The left roller head of a curtain robot is a box, open outward, in which a sprung slider moves. Close it so that the slider stays in and a thumb can still work it. Sizes in mm; x outward, y backward, z up.

- Box: rebate y = -22.8 to 20.8, z = 96.6 to 104.4, 1.2 deep, flush at x = 33.9. Two pockets at its rear corners (x = 31.9 to 33.05, from y = 18.8) go 0.5 beyond the rebate, above and below.
- Behind the rebate the box is hollow from y = -22.3 to 20.3 and z = 97.1 to 103.9, down to x = 24.8. The top of its roof is at z = 105.6.
- The box's roof is slotted from y = 2.5 to 19.5 for the slider's post, whose outer side is at x = 31.
- The thumb lever's neck, 2.6 high at z = 100.5, starts at y = 1.6 and moves back 14.
- A 2 mm screw at x = 28.6, z = 100.5 comes from behind, through a bulkhead whose front is at y = -15.65, and ends at y = -20.5. Its last 6 mm are threaded. It needs an anchor here against the spring's 10.5 N.

100,000 a year, fitted without glue.

The lever's neck has to travel 14 mm, so the lid needs a long slot. I run the slot, 3.4 high, out through the rear end. The lid can then pass over the neck, and the two prongs that remain are springy enough to snap in. A barb of 0.55 on each tip enters its pocket.

The front end is held by the screw that the slider needs anyway. A boss, 4.2 square and about 6.5 long, stands behind the lid with a 1.65 pilot hole. Tightening draws the boss against the bulkhead, so the spring's 10.5 N ends there and does not bend the lid. A window between boss and lid keeps the thick boss from marking the visible face.

A tab on the upper edge fills most of the roof's slot outside the post, with 0.15 to spare.

It is moulded in PC-ABS, 1.2 thick to match the rebate, with 0.1 of play round it. One side core forms the pilot hole.

CAD program (CadQuery, mm):

```python
"""Left lid. It is drawn as the right one and mirrored, so the brief's x, outward, is -X in the result."""

import cadquery as cq

DRAFT = 0.7  # degrees
PLAY = 0.15  # a side, between mouldings that slide
HEAD_X, HEAD_Y, HEAD_Z = (23.1, 33.9), (-24, 22), (95.4, 105.6)
HEAD_WALL, HEAD_RIM, LID_T, LID_TAB_END = 1.7, 1.2, 1.2, 17.4
HEAD_MID = sum(HEAD_Z) / 2
POST_X, POST_WIDE, POST_T, POST_OUT, TRACK_Y = 28.6, 4.8, 2.8, 10.9, -5.5  # POST_OUT: outer faces from the track's middle
POST_Y = TRACK_Y + POST_OUT - POST_T  # front face of the sliding post
BULKHEAD_Y, BULKHEAD_T = TRACK_Y - POST_OUT + POST_T / 2, 1.3  # under the fixed post
GUIDE_PILOT = 1.6
LID_BOSS, LID_BOSS_Y = 4.2, (-22, BULKHEAD_Y - BULKHEAD_T / 2 + 0.1)  # the screw draws it against the bulkhead, draft on draft
LID_BARB, LID_BARB_X, LID_BARB_Y = 0.55, (32, 33), 19  # on the tip of each prong
PADDLE_NECK = 2.6
NECK_FRONT = 1.6


def block(xs, ys, zs):
    """A plain box that spans xs by ys by zs."""
    size = [max(span) - min(span) for span in (xs, ys, zs)]
    return cq.Workplane("XY", origin=(min(xs), min(ys), min(zs))).box(*size, centered=False)


def grown(span, by):
    return span[0] - by, span[1] + by


def lid_boss_holes():
    """The pilot hole for the guide screw, and a window that keeps the boss from marking the lid's face."""
    start, end = LID_BOSS_Y
    window = (POST_X + LID_BOSS / 2, HEAD_X[1] - LID_T)
    pilot = (
        cq.Workplane("ZX", origin=(POST_X, start, HEAD_MID))
        .circle((GUIDE_PILOT + 0.05) / 2)
        .extrude(end - start, taper=0.5)
    )
    return pilot.union(
        cq.Workplane("ZX", origin=(sum(window) / 2, start, HEAD_MID))
        .rect(LID_BOSS - 1.8, window[1] - window[0])
        .extrude(end - start, taper=0.55)
    )


def make_right_lid():
    """Its prongs snap in behind, and the guide screw holds it in front."""
    inner, high, (nose, catch) = HEAD_X[1] - LID_T, grown(HEAD_Z, -HEAD_RIM - 0.1), LID_BARB_X
    long = grown(HEAD_Y, -HEAD_RIM - 0.1)
    neck = PADDLE_NECK + 0.8

    lid = block((inner, HEAD_X[1]), long, high)
    lid = lid.union(
        block(
            (POST_X + POST_WIDE / 2 + PLAY, HEAD_X[1]),
            (POST_Y + 0.1, LID_TAB_END),
            (HEAD_Z[1] - HEAD_WALL, HEAD_Z[1] - 0.05),
        )
    )
    lid = lid.cut(
        block((inner, HEAD_X[1]), (NECK_FRONT - 0.4, HEAD_Y[1]), (HEAD_MID - neck / 2, HEAD_MID + neck / 2))
        .edges("|X")
        .fillet(1)
    )
    lid = lid.union(
        cq.Workplane("ZY", origin=(inner, sum(LID_BOSS_Y) / 2, HEAD_MID))
        .rect(LID_BOSS, LID_BOSS_Y[1] - LID_BOSS_Y[0])
        .extrude(inner - (POST_X - LID_BOSS / 2), taper=DRAFT)
    )
    lid = lid.cut(lid_boss_holes())
    for s, z in zip((-1, 1), high):
        lid = lid.union(
            cq.Workplane("XZ", origin=(0, long[1], 0))
            .polyline([(nose, z - s), (catch, z - s), (catch, z + s * LID_BARB), (catch - 0.35, z + s * LID_BARB), (nose, z)])
            .close()
            .extrude(long[1] - LID_BARB_Y)
        )
    return lid


right = make_right_lid()

result = right.mirror("YZ")
```
